A 63 mm tall automaton figure swings both arms together, holding a pole. One shaft joins the arms and the small crank that moves them. Positions are from the middle between the shoulders, to the right.

- It turns in a 1.6 mm hole in a 1 mm plate centred at -1.0.
- The crank, 1.5 mm thick, sits from 0.25 to 1.75 and is soldered on before the shaft is put in from the right.
- The sleeves begin 5.8 mm out on each side, with blind bores ending at 8.1 mm. They are cemented on last.
- Crank and both arms must keep their angles, or the pole will not fit the hands.
- Arms and pole: 1.5 g, 10 mm from the axis. Swing: about 20 degrees.
- Forty a year.

With only 1.5 g at 10 mm, or 0.15 N mm, strength is no issue. Setting three pieces to the right angle on a tiny shaft is.

Bright C45 wire of 1.5 mm runs in the 1.6 mm hole as it comes, so it is just cut to 16 mm and deburred. Two flats are ground on the same side, 0.4 mm from the axis. They set the angles of crank and sleeves without any fixture, as long as flat is pressed on flat while solder and cement set. The bores have play all round, 0.04 mm in the crank and 0.06 mm in the sleeves, so a loose crank that lifts off its flat could turn nearly 8 degrees each way and a loose sleeve nearly 12, which is 2 mm at the pole. The pole therefore goes through both hands before the cement sets, and lines up the arms.

The left flat covers only the last 2.2 mm, under its sleeve. The right one runs from the end to 0.25 mm from the middle. The crank slides along it and seats where it stops, so the flat fixes its place as well as its angle. Between the flats the wire stays fully round, and that is where it turns in the plate. The ends stop 0.1 mm short of the sleeves' floors.

The model, in CadQuery:

```python
"""Shoulder shaft. Its flats clock crank and sleeves, and the crank seats where the long one ends.

Z points to the right from the middle between the shoulders, and Y up.
"""

import cadquery as cq

FIGURE_X = -4.5
STATIONS = [FIGURE_X + offset for offset in (-3, -1, 1, 3)]
SHOULDER_SHAFT_D, SHOULDER_SHAFT_L, SHOULDER_FLAT, CRANK_T = 1.5, 16, 0.4, 1.5  # the flats lie SHOULDER_FLAT from the axis
SHOULDER_X = 5.8
CRANK_X = STATIONS[2] - CRANK_T / 2
SHOULDER_FLATS = [(-SHOULDER_SHAFT_L / 2, -SHOULDER_X), (CRANK_X - FIGURE_X, SHOULDER_SHAFT_L / 2)]

shaft = cq.Workplane("XY").cylinder(SHOULDER_SHAFT_L, SHOULDER_SHAFT_D / 2)
for start, end in SHOULDER_FLATS:
    shaft = shaft.cut(
        cq.Workplane("XY", origin=(0, SHOULDER_FLAT, start))
        .box(SHOULDER_SHAFT_D, SHOULDER_SHAFT_D, end - start, centered=(True, False, False))
    )

result = shaft
```
